The forearm of a 10 kg robot carries the wrist and its two motors. Datum: the wrist's bending axis and the roll axis.

- Rear joint: face 512 behind the wrist axis, spigot 90 h7, 5 long, M6 threads and a 4 mm dowel on a 135 circle. It is bolted from the front, past the forearm, with a straight 5 mm key.
- Wrist head: 78 wide, bends 135° each way. Its 76 mm tool flange has its front outer edge 99 ahead of the axis.
- Seats 49 to each side: reducer (pilot 70, flange 88) and bearing holder (pilot 64, flange 86), in line.
- Motors: 60 square, 100 long, lying across, 237.4 and 150 behind the wrist axis; a belt on each outer side under a cover that adds 22.
- Everything passes a 220 mm round hatch.
- Four leads, 5 to 7 thick, enter through the rear joint.
- Wrist stop: a pin 12 thick and 100 long, pressed in across the fork 83 behind the wrist axis, with a buffer 35 thick.
- 500 N m bending, 98 N m torque at the rear.
- 400 yearly.

Tube, motor box and fork form one hollow link at the far end of the arm, where mass costs most. That suits a sand casting in A356.

The tube is 100 across with a 7 mm wall: 500 N m / 44.5 cm³ = 11 MPa at its root. Four ribs run along it.

The sides are machined at 61 from the centre. With covers that makes 83, and the rounded corners still sweep less than 220. Belt rooms sunk to 49 take reducer, holder and motor plates; a window in each side lets both motors lie across.

The fork's gap is 84 wide and 102 deep. At 135° the tool flange reaches 97 back, so 5 remain.

Eight collar screws stand in pairs, 11° beside each rib. Evenly spaced, some would lie 62.4 from the middle, and a key 6 thick would hit the 61 side. At 66.3 it passes, as long as pulleys and covers are off.

The wrist seats are bored from opposite sides. The bearing holder floats in its bore, which makes up for a small offset between them.

The model, in CadQuery:

```python
"""Forearm. The origin lies on the roll axis (J4), 640 behind the wrist's bending axis (J5). X points to the wrist, and Z runs along the bending axis; near is -Z, far is +Z."""

import math
import cadquery as cq

FOREARM_LENGTH = 640  # J3 to the wrist centre, along the forearm
DRAFT, STOCK = 1.5, 3  # of sand castings: hubs and sides lean away from the parting

WRIST_DOWEL = (4, 10)
J5_BODY, J5_CASE_SCREWS = 70, (3, 12, 80)  # diameter on the output side; thread, count, circle
GRIP = 0.02
ZERO_GAUGE, ZERO_NOTCH, ZERO_DEPTH = 6, 5, 8  # width; how far a notch goes in, and along the axis
RING_R, RING_X, COLLAR_X, COLLAR_CIRCLE = 74, 128, 141, 135  # the J4 flange ends at RING_X, the forearm's collar at COLLAR_X
COLLAR_SPREAD = 11  # the collar's screws stand in pairs beside the ribs, where a straight driver passes the motor box
TUBE_R, TUBE_END_R, RIB_R, RIB_WIDTH, FOREARM_WALL = 50, 47, 54, 12, 7
FORK_R, FORK_SPAN, FORK_SIDE = 59, 245, 61  # the far beam and its cover are as large as the near ones
FORK_REAR = FOREARM_LENGTH - FORK_SPAN
FORK_GAP, FORK_THROAT = 42, 102  # half the gap between the beams, and its depth from the wrist centre
TRAY_R, TRAY_Z, TRAY_FLOOR = 45, 49, 10  # belt room in each side
COVER_SCREW_R = 50
J5_STOP_X = FOREARM_LENGTH - 83
J5_STOP_PIN = (12, 100)
J5_ZERO, J5_GAUGE = (51, 36), 4  # radius and angle of the zero holes, under the near cover
WINDOW_HALF, TIE_X, TIE_STRAP, TIE_LOOP = 31.5, 388, (3.6, 1.2), (7.5, 35)  # a tie holds the wrist's leads to the edge of the motor window
BELT_PITCH = 5
BELTS = {"J5": (20, 30, 120), "J6": (20, 20, 80)}  # teeth of motor pulley, driven pulley and belt
PLATE_SCREWS = (12, 38)


def belt_centres(axis):
    """The distance between the pulleys at which the belt is taut."""
    small, large, teeth = BELTS[axis]
    free, step = (teeth - (small + large) / 2) * BELT_PITCH, (large - small) * BELT_PITCH / (2 * math.pi)
    return (free + math.sqrt(free ** 2 - 8 * step ** 2)) / 4


J5_MOTOR_X, J6_MOTOR_X = FOREARM_LENGTH - belt_centres("J5"), FOREARM_LENGTH - belt_centres("J6")
MOTORS_MID, MOTORS_SPAN = (J5_MOTOR_X + J6_MOTOR_X) / 2, J6_MOTOR_X - J5_MOTOR_X
PITCH = {4: 0.7}
CLEARANCE = {6: 6.6}


def polar(radius, angle, centre=(0, 0)):
    return centre[0] + radius * math.cos(math.radians(angle)), centre[1] + radius * math.sin(math.radians(angle))


def ring(count, circle, centre=(0, 0)):
    """A bolt circle whose first hole stands half a step from the first axis."""
    return [polar(circle / 2, (k + 0.5) * 360 / count, centre) for k in range(count)]


def spun(profile, plane="XZ"):
    """The profile [(radius, height), ...] turned about the plane's y axis: Z for XZ, X for ZX."""
    return cq.Workplane(plane).polyline(profile).close().revolve(360, (0, 0, 0), (0, 1, 0))


def holes(d, z, depth, at):
    """Plain holes along Z, from z on."""
    return cq.Workplane("XY", origin=(0, 0, z)).pushPoints(at).circle(d / 2).extrude(depth)


def blind_holes(plane, d, depth, drill, drill_depth, at, point=140):
    """Tapped or reamed holes that go down from the plane, with the drill's point at their ends."""
    tip = drill / 2 / math.tan(math.radians(point / 2))
    tool = spun([(0, -drill_depth - tip), (drill / 2, -drill_depth), (drill / 2, -depth), (d / 2, -depth), (d / 2, 0), (0, 0)]).val()
    return cq.Workplane(plane).pushPoints(at).eachpoint(lambda loc: tool.moved(loc))


WRIST = (FOREARM_LENGTH, 0)
COLLAR_PILOT, COLLAR_DOWEL = 90, 45  # the dowel's angle
COLLAR_SCREWS = [polar(COLLAR_CIRCLE / 2, rib + side * COLLAR_SPREAD) for rib in range(0, 360, 90) for side in (-1, 1)]
COVER_SCREWS = [*[(x, y * COVER_SCREW_R) for x in (FORK_REAR + 50, FOREARM_LENGTH - 75) for y in (-1, 1)],
                *[polar(COVER_SCREW_R, angle, WRIST) for angle in (-45, 45)], *[polar(COVER_SCREW_R, angle, (FORK_REAR, 0)) for angle in (135, 225)]]
HOLDER_PILOT = 64
HOLDER_CIRCLE = 76


def oval(radius, z=0):
    return cq.Workplane("XY", origin=(FORK_REAR + FORK_SPAN / 2, 0, z)).slot2D(FORK_SPAN + 2 * radius, 2 * radius)


def plate_screws(x):
    return [(x + a * PLATE_SCREWS[0], b * PLATE_SCREWS[1]) for a in (-1, 1) for b in (-1, 1)]


def forearm_skin():
    rear = RING_X - STOCK
    half = oval(FORK_R).extrude(FORK_SIDE + STOCK, taper=DRAFT)
    skin = half.union(half.mirror("XY"))  # motor box and fork

    # collar and tube
    outline = (
        cq.Sketch()
        .polygon([(0, rear - 3), (RING_R, rear), (RING_R, COLLAR_X + 1.5), (TUBE_R, COLLAR_X + STOCK), (TUBE_END_R, FORK_REAR - 100),
                  (TUBE_END_R + 7, FORK_REAR - 25), (TUBE_END_R + 7, FORK_REAR), (0, FORK_REAR), (0, rear - 3)])
        .vertices(cq.selectors.NearestToPointSelector((TUBE_R, COLLAR_X + STOCK, 0))).fillet(3)
        .reset()
        .vertices(cq.selectors.NearestToPointSelector((TUBE_END_R, FORK_REAR - 100, 0))).fillet(300)
        .reset()
    )
    skin = skin.union(cq.Workplane("ZX").placeSketch(outline).revolve(360, (0, 0, 0), (0, 1, 0)))

    # four ribs
    tip, root = (RIB_R, RIB_WIDTH / 2 - 2), (TUBE_END_R - 4, RIB_WIDTH / 2 + 2)
    ribs = (
        cq.Workplane("YZ", origin=(COLLAR_X, 0, 0))
        .polyline([tip, root, (-root[0], root[1]), (-tip[0], tip[1]),
                   (-tip[0], -tip[1]), (-root[0], -root[1]), (root[0], -root[1]), (tip[0], -tip[1])])
        .close()
        .extrude(FORK_REAR - COLLAR_X - 20)
    )
    skin = skin.union(ribs).union(ribs.rotate((0, 0, 0), (1, 0, 0), 90))

    # belt rooms
    room = oval(TRAY_R - STOCK, -(FORK_SIDE + STOCK + 2)).extrude(FORK_SIDE - TRAY_Z + 2, taper=3)
    return skin.cut(room).cut(room.mirror("XY"))


def forearm_rooms(reach=10):
    """The gap of the fork, and the inside of tube and motor box, open by reach."""
    throat, rear = FOREARM_LENGTH - FORK_THROAT, RING_X - STOCK - reach
    half, end, r = FORK_R - FOREARM_WALL - 1, throat - FOREARM_WALL, 22
    height = TRAY_Z - TRAY_FLOOR
    room = (
        cq.Workplane("XY", origin=(0, 0, -height))
        .moveTo(FORK_REAR, -half)
        .lineTo(end - r, -half)
        .tangentArcPoint((end, -half + r), relative=False)
        .lineTo(end, half - r)
        .tangentArcPoint((end - r, half), relative=False)
        .lineTo(FORK_REAR, half)
        .threePointArc((FORK_REAR - half, 0), (FORK_REAR, -half))
        .close()
        .extrude(2 * height)
        .faces("|Z").edges().fillet(5)
    )
    room = room.union(spun([(0, rear), (COLLAR_PILOT / 2 - STOCK, rear), (COLLAR_PILOT / 2 - STOCK, COLLAR_X),
                            (TUBE_R - FOREARM_WALL, COLLAR_X + 14), (TUBE_END_R - FOREARM_WALL, FORK_REAR - 100),
                            (TRAY_Z - 12, FORK_REAR - 20), (0, FORK_REAR - 20)], "ZX"))
    # window for both motors
    room = room.union(
        cq.Workplane("XY", origin=(MOTORS_MID, 0, 0))
        .box(MOTORS_SPAN + 60, 57, 2 * (FORK_SIDE + STOCK + reach))
        .edges("|Z").fillet(8)
    )
    gap = (
        cq.Workplane("XY", origin=(throat + 100, 0, 0))
        .box(200, 2 * (FORK_R + 2 * reach), 2 * FORK_GAP)
        .edges("|Y").fillet(14)
    )
    through = FORK_SIDE + STOCK + reach
    gap = gap.union(holes(HOLDER_PILOT - 8, -through, 2 * through, [WRIST]))
    return room, gap


def fork_side():
    """What both sides of the fork have: cover face, belt room, motor window and cover screws."""
    window = (
        cq.Workplane("XY", origin=(MOTORS_MID, 0, TRAY_Z - 12))
        .box(MOTORS_SPAN + 68, 2 * WINDOW_HALF, 12, centered=(True, True, False))
        .edges("|Z").fillet(7)
    )
    return [
        oval(FORK_R + 4, FORK_SIDE).extrude(STOCK + 1),  # cover face
        oval(TRAY_R, TRAY_Z).extrude(FORK_SIDE - TRAY_Z),  # belt room
        window,
        blind_holes(cq.Plane.XY((0, 0, FORK_SIDE)), 4, 10, 3.3, 10 + 3 * PITCH[4], COVER_SCREWS)]


def wrist_bore(d, lead=0.5):
    """A bore in the far beam, from the belt room to the gap, with a chamfer at its mouth."""
    r, floor = d / 2, FORK_GAP - 1
    return spun([(0, floor), (r, floor), (r, TRAY_Z - lead), (r + lead, TRAY_Z), (0, TRAY_Z)]).translate((*WRIST, 0))


def make_forearm():
    room, gap = forearm_rooms()
    body = forearm_skin().cut(room).cut(gap)

    for tool in fork_side():
        body = body.cut(tool).cut(tool.mirror("XY"))

    # near side
    thread, count, circle = J5_CASE_SCREWS
    for tool in (
        holes(5, -TRAY_Z, 12, plate_screws(J5_MOTOR_X)),  # motor plate screws
        wrist_bore(J5_BODY).mirror("XY"),  # J5 reducer
        holes(thread, -TRAY_Z, 8, ring(count, circle, WRIST)),  # J5 case screws
        holes(J5_STOP_PIN[0] - 2 * GRIP, -TRAY_Z, 2 * TRAY_Z, [(J5_STOP_X, 0)]),  # J5 stop pin
        holes(J5_GAUGE, -FORK_SIDE, FORK_SIDE - FORK_GAP, [polar(*J5_ZERO, WRIST)]),  # zero hole
    ):
        body = body.cut(tool)

    # far side
    for tool in (
        holes(5, TRAY_Z, -12, plate_screws(J6_MOTOR_X)),  # motor plate screws
        wrist_bore(HOLDER_PILOT),  # bearing holder
        holes(4, TRAY_Z, -8, ring(6, HOLDER_CIRCLE, WRIST)),  # holder screws
        holes(5, TRAY_Z, -(TRAY_FLOOR + 1), [(TIE_X, WINDOW_HALF + TIE_LOOP[0] + TIE_STRAP[1] / 2)]),  # hole of the cable tie
    ):
        body = body.cut(tool)

    # collar
    face = cq.Workplane("YZ", origin=(RING_X - STOCK - 3, 0, 0)).circle(RING_R + 1).extrude(STOCK + 3)
    pilot, lead = COLLAR_PILOT / 2, 0.5
    pilot_bore = spun([(0, RING_X), (pilot + lead, RING_X), (pilot, RING_X + lead), (pilot, RING_X + 6), (0, RING_X + 6)], "ZX")
    notch = (
        cq.Workplane("YZ", origin=(RING_X, RING_R + (10 - ZERO_NOTCH) / 2, 0))
        .slot2D(ZERO_NOTCH + 10, ZERO_GAUGE)
        .extrude(ZERO_DEPTH)
    )
    screws = (
        cq.Workplane("YZ", origin=(RING_X, 0, 0))
        .pushPoints(COLLAR_SCREWS)
        .circle(CLEARANCE[6] / 2)
        .extrude(COLLAR_X - RING_X + STOCK)
    )
    dowel_plane = cq.Plane(origin=(RING_X, *polar(COLLAR_CIRCLE / 2, COLLAR_DOWEL)), xDir=(0, 1, 0), normal=(-1, 0, 0))
    dowel_depth = WRIST_DOWEL[1] / 2 + 0.3
    dowel = blind_holes(dowel_plane, WRIST_DOWEL[0], dowel_depth, WRIST_DOWEL[0] - 0.2, dowel_depth + 0.5, [(0, 0)])
    # seat of the collar screws
    seat = cq.Workplane("YZ", origin=(COLLAR_X, 0, 0)).circle(RING_R + 1).circle(RIB_R + 1).extrude(4)
    for tool in (face, pilot_bore, notch, screws, dowel, seat):
        body = body.cut(tool)
    return body


result = make_forearm()
```
